A three-stage scissor mast lifts a camera head, and this is the arm on the outside of each stage, 120 a year. It turns on three pivots in line, 287.5 mm apart, each a 12 mm spigot about 20 mm long with a 16 mm shoulder behind it and an M8 screw and washer at its end. The screws clamp the arm to the spigots, which turn with it. The arm swings between 13 and 64 degrees from level. Beside it lie an inner frame and, 27.5 mm outside the shoulders, fixed guide rails; screw heads take 6 mm of that gap. The lowest pivot runs 25 mm above a flat plate. The worst load, with the mast folded, bends the arm by 65 N m at its middle pivot and puts 500 N along it. It works outdoors.

Bending in one plane and a narrow gap call for a tall, thin section, so I saw the arm from 40 x 20 x 2 mm tube in 6061-T6. With the 20 mm side across the gap, the screw heads still clear the guide rails.

The middle hole lies on the neutral axis, where it costs little: the section modulus there is about 2,130 mm³. So 65 N m gives 31 MPa, and the 500 N adds 3 MPa. The alloy yields above 240 MPa; the margin goes into stiffness, which steadies the picture.

The three 12 mm holes are reamed in a jig, because unequal spacing would make the stages bind.

The tube ends 12 mm beyond each end pivot. Its corner then sweeps a radius of about 23.2 mm and passes the plate by 1.8 mm, while 6 mm of metal remains outside the hole.

CAD program (CadQuery, mm):

```python
"""Outer arm."""

import cadquery as cq

EDGE_BREAK = 0.3  # on the sawn ends, inside and out
LINK_L = 575
LINK = (20, 40)
LINK_T = 2
LINK_END = 12
SPIGOT_D = 12


def tube(w, h, wall, r, length):
    """A rectangular tube along +Y from the origin, with square inner corners."""
    bore = cq.Workplane("XZ").rect(w - 2 * wall, h - 2 * wall).extrude(-length)
    return cq.Workplane("XZ").rect(w, h).extrude(-length).edges("|Y").fillet(r).cut(bore)


arm = (
    tube(*LINK, LINK_T, LINK_T, LINK_L + 2 * LINK_END)
    .translate((0, -LINK_END, 0))
    .faces("|Y")
    .edges()
    .chamfer(EDGE_BREAK)
)

holes = (
    cq.Workplane("YZ")
    .pushPoints([(y, 0) for y in (0, LINK_L / 2, LINK_L)])
    .circle(SPIGOT_D / 2)
    .extrude(LINK[0] / 2, both=True)
)

result = arm.cut(holes)
```
